- A camera tube rests in a half-round trough on a crawler's deck when it is lowered. This part cushions it.
- Datum: the trough's axis, which lies level with the deck.
- The trough has a radius of 35 mm, and a plain bed about 79 mm long for each of the two cushions.
- A steel band round the tube, 20 mm wide and 33.25 mm in outer radius, comes straight down onto each bed, up to 16 mm off its middle. At rest its axis is about 0.1 mm above the trough's.
- Load: about 53 N on each, more in jolts.
- Sewage, oil and grit; hosed down daily.
- 200 a year.

Between band and trough there is 35 - 33.25 + 0.1 = 1.85 mm. A 2 mm rubber sheet fills that and is squeezed slightly, so the tube rests without rattling and metal never meets metal.

NBR stands the oil and grease found in sewers. The pad is cut flat from sheet, about 89 x 75 mm, then curved into the trough and glued, which needs no mould.

At 75 mm long it leaves 2 to 3 mm free at each end of its bed, and supports the whole 20 mm band, though that lies up to 16 mm off the middle.

It covers 150 degrees, and stops 15 degrees below the deck on both sides. Higher up the trough's walls are almost upright. Rubber there would carry no weight, and the band would rub it each time it came down.

The model, in CadQuery:

```python
"""Cradle pad."""

import cadquery as cq

CRADLE_R = 35
PAD_L = 75
PAD_T = 2
PAD_ANGLE = 150

result = (
    cq.Workplane("XY")
    .moveTo(CRADLE_R - PAD_T, 0)
    .rect(PAD_T, PAD_L, centered=False)
    .revolve(PAD_ANGLE, (0, 0, 0), (0, 1, 0))
    .rotate((0, 0, 0), (0, 1, 0), 90 - PAD_ANGLE / 2)
)
```
